This piece closes a micro servo from below and is the foot it stands on. Sizes in mm; z = 0 is the table, x = y = 0 the output axis.

- Middle case: joint at z 4.5, outline 12.2 x 23, corners R0.8, middle at y 5.3, inner faces at x ±5.1. Its two tabs, 1.4 wide and 0.8 deep, come down in the +y wall at x ±2.4.
- Motor: 10 across x and 8 along y, axis y 11.625, rear face z 3.2, with a 3.0 boss 0.6 long and solder tags at x ±3.3 down to z 1.8.
- Circuit board: underside at z 10.2, 9.6 wide, parts facing down between x ±3.8. It must not drop.
- Lead: three 1.1 wires side by side, middle at z 6.1, through a notch 4.2 wide in the case's -y wall, closed above at z 6.5. Grip them.
- Four screws 1.0 x 20, heads 1.6, at x ±4.45, y -4.55 and 15.15; points at z 20.9.
- Load: 10 N from above. Yearly need: 20,000.

Besides closing the case, the cover has to back up the motor and the board and grip the lead. One ABS moulding does all of it, drawn straight off its core. The outer walls, the room inside them and the ribs have 0.5° draft. The cup, the shoulders, the low wall lining, the tongue with the wall under it, the tab slots and the screw holes have none as drawn, over up to 3.6 mm of height; they need the same 0.5°, about 0.03 mm a face at most, before the tool is cut.

The walls are 1.0 mm at the rim and the floor is 1.6. Two ribs rise past the joint to z 10.1 and stop 0.1 mm under the board's edges, so the cover always closes. Three cross ribs, 1.2 mm thick, brace them; they end at z 5.4, just below the wires. A cup with a 3.1 mm bore takes the motor's boss and also stops 0.1 mm short of the motor.

A tongue 4.1 mm wide enters the notch up to z 5.7. That leaves 0.8 mm for wires of 1.1, which pinches them.

Screw heads sink into 1.8 mm counterbores, 0.9 deep, so the foot stays flat and the points reach z 20.9. The columns at the output end are solid round the screws. At the motor's end there is room only for low shoulders.

The part in FreeCAD (millimetres):

```python
"""Bottom cover."""

import math

import FreeCAD as App
import Part
from FreeCAD import Vector

CASE_W, CASE_L, CASE_R = 12.2, 23, 0.8  # at the joint; the draft narrows it to 12.1 at the foot
WALL = 1.0
FLOOR = 1.6
STEP = 0.3
DRAFT = 0.5
LEAD_IN = 0.3
SEAM_Z = 4.5
EAR_Z = 16.3
EAR_PITCH = 27.8
AXIS_TO_EAR = 8.6
CASE_Y = EAR_PITCH / 2 - AXIS_TO_EAR  # middle of the case
POST_INSET = 1.65  # the four case screws stand in the corners
POSTS = [(sx * (CASE_W / 2 - POST_INSET), CASE_Y + sy * (CASE_L / 2 - POST_INSET)) for sx in (-1, 1) for sy in (-1, 1)]
POST_HOLE = 1.1
COLUMN_D, COLUMNS = 3.1, POSTS[::2]  # solid round the screws at the output's end; the motor leaves no room at the other
CASE_SCREW_HEAD = 1.6
CASE_SCREW_Z = 0.9
TAB_X, TAB_W, TAB_H = 2.4, 1.4, 0.8  # two tabs across the lower seam
SLIP = 0.05
SEAT_PLAY = 0.1  # end play of the motor and the servo board, so that the covers always close
DECK_Z = EAR_Z - 1.1  # underside of the gear deck
STAGES = [(10, 45, 0.2), (11, 38, 0.25), (12, 37, 0.25), (9, 26, 0.35)]
CENTRES = [m * (small + large) / 2 for small, large, m in STAGES]
PIN_Y = CENTRES[3]
MOTOR_Y = PIN_Y + CENTRES[0]
MOTOR_CAN = 10.5
MOTOR_CAP = 1.5
MOTOR_TAIL = 3.0
MOTOR_Z = DECK_Z - MOTOR_CAN - MOTOR_CAP  # rear face
POT_H = 3.4
POT_Z = DECK_Z - POT_H
BOARD_T = 1.6  # thickness of the circuit board
CONTROL_Z = POT_Z - BOARD_T  # the potentiometer stands on the board
RIB_Y, RIB_X, RIB_T = (-2.7, 7.3), 3.8, 1.2  # two ribs of the bottom cover stand under the board's edges
TIES, TIE_PITCH, TIE_Y, TIE_Z = 3, 3, 1, 5.4  # cross ribs brace those two, and the lead lies over them
NOTCH_W, LEAD_Z, LEAD_GAP = 4.2, 6.1, 0.8  # the lead leaves here, pinched between the middle case and a tongue of the bottom cover


def rectangle(x, y, z, w, l, r=0.0):
    """A level rectangle round (x, y), with corners of radius r."""
    x0, x1, y0, y1 = x - w / 2, x + w / 2, y - l / 2, y + l / 2
    if r == 0:
        return Part.makePolygon([Vector(x0, y0, z), Vector(x1, y0, z), Vector(x1, y1, z), Vector(x0, y1, z), Vector(x0, y0, z)])
    corners = [(x1 - r, y1 - r, 0), (x0 + r, y1 - r, 90), (x0 + r, y0 + r, 180), (x1 - r, y0 + r, 270)]
    arcs = [Part.makeCircle(r, Vector(cx, cy, z), Vector(0, 0, 1), a, a + 90) for cx, cy, a in corners]
    edges = []
    for i, arc in enumerate(arcs):
        edges += [Part.makeLine(arcs[i - 1].Vertexes[-1].Point, arc.Vertexes[0].Point), arc]
    return Part.Wire(edges)


def drafted(x, y, w, l, z, end_z, taper, r=0.0):
    """A block that has its nominal size at z and narrows by the taper towards end_z."""
    inset = abs(end_z - z) * math.tan(math.radians(taper))
    end_r = r - inset if r else 0.0
    return Part.makeLoft([rectangle(x, y, z, w, l, r), rectangle(x, y, end_z, w - 2 * inset, l - 2 * inset, end_r)], True, True)


def box(x, y, z, w, l, h):
    """A box centred on (x, y) that stands on z."""
    return Part.makeBox(w, l, h, Vector(x - w / 2, y - l / 2, z))


def lower_room():
    """The room of the motor and the servo board, below the lower seam."""
    room = drafted(0, CASE_Y, CASE_W - 2 * WALL, CASE_L - 2 * WALL, SEAM_Z, FLOOR, DRAFT, 0.3)
    height = SEAM_Z - FLOOR
    foot_r = COLUMN_D / 2 + height * math.tan(math.radians(DRAFT))
    return room.cut([Part.makeCone(foot_r, COLUMN_D / 2, height, Vector(x, y, FLOOR)) for x, y in COLUMNS])


rib_out = CASE_W / 2 - WALL - SLIP
cover = drafted(0, CASE_Y, CASE_W, CASE_L, SEAM_Z, 0, DRAFT, CASE_R)
cover = cover.makeFillet(0.25, [e for e in cover.Edges if e.CenterOfMass.z < 0.01])
cover = cover.cut(lower_room())

# below the motor the walls are as thick as the floor
shelf_h = MOTOR_Z - STEP - FLOOR
shelf = box(0, CASE_Y, FLOOR, CASE_W - WALL, CASE_L - WALL, shelf_h)
shelf = shelf.cut(box(0, CASE_Y, FLOOR, CASE_W - 2 * FLOOR, CASE_L - 2 * FLOOR, shelf_h))
# shoulders over the screw heads
shoulders = [Part.makeCylinder(POST_INSET - 0.1, shelf_h, Vector(x, y, FLOOR)) for x, y in POSTS if (x, y) not in COLUMNS]
# cup under the motor
cup = Part.makeCylinder(MOTOR_TAIL / 2 + WALL, MOTOR_Z - SEAT_PLAY - FLOOR, Vector(0, MOTOR_Y, FLOOR))
cover = cover.fuse([shelf, cup] + shoulders).removeSplitter()
cover = cover.cut(Part.makeCylinder(MOTOR_TAIL / 2 + SLIP, MOTOR_Z - FLOOR, Vector(0, MOTOR_Y, FLOOR)))

# two ribs enter the middle case, and hold the board and the potentiometer up in their seat
rib_y, rib_l = sum(RIB_Y) / 2, RIB_Y[1] - RIB_Y[0]
rib_top = CONTROL_Z - SEAT_PLAY
ribs = []
for s in (-1, 1):
    ribs.append(drafted(s * (RIB_X + rib_out + WALL / 2) / 2, rib_y, rib_out + WALL / 2 - RIB_X, rib_l, SEAM_Z, FLOOR, -DRAFT))
    ribs.append(drafted(s * (RIB_X + rib_out) / 2, rib_y, rib_out - RIB_X, rib_l, SEAM_Z, rib_top, DRAFT))
for i in range(TIES):
    tie_y = TIE_Y + (i - (TIES - 1) / 2) * TIE_PITCH
    ribs.append(drafted(0, tie_y, 2 * RIB_X + WALL, RIB_T, TIE_Z, FLOOR, -DRAFT))
cover = cover.fuse(ribs).removeSplitter()
crests = [e for e in cover.Edges if e.CenterOfMass.z > rib_top - 0.01 and abs(e.CenterOfMass.x) > rib_out - 0.1]
cover = cover.makeChamfer(LEAD_IN, crests)

end_wall = box(0, CASE_Y - CASE_L / 2 + WALL, FLOOR, CASE_W - 2 * POST_INSET, WALL, SEAM_Z - FLOOR)
# tongue under the lead
tongue = box(0, CASE_Y - CASE_L / 2 + 0.75 * WALL, SEAM_Z, NOTCH_W - 2 * SLIP, 1.5 * WALL, LEAD_Z - LEAD_GAP / 2 - SEAM_Z)
cover = cover.fuse([end_wall, tongue]).removeSplitter()

cuts = []
for s in (-1, 1):
    cuts.append(box(s * TAB_X, CASE_Y + CASE_L / 2, SEAM_Z - TAB_H - SLIP, TAB_W + 2 * SLIP, 2.4 * WALL, TAB_H + SLIP))
for x, y in POSTS:
    cuts.append(Part.makeCylinder(POST_HOLE / 2, SEAM_Z, Vector(x, y, 0)))
    cuts.append(Part.makeCylinder(CASE_SCREW_HEAD / 2 + 0.1, CASE_SCREW_Z, Vector(x, y, 0)))
cover = cover.cut(cuts).removeSplitter()

result = cover
Part.show(result)
```
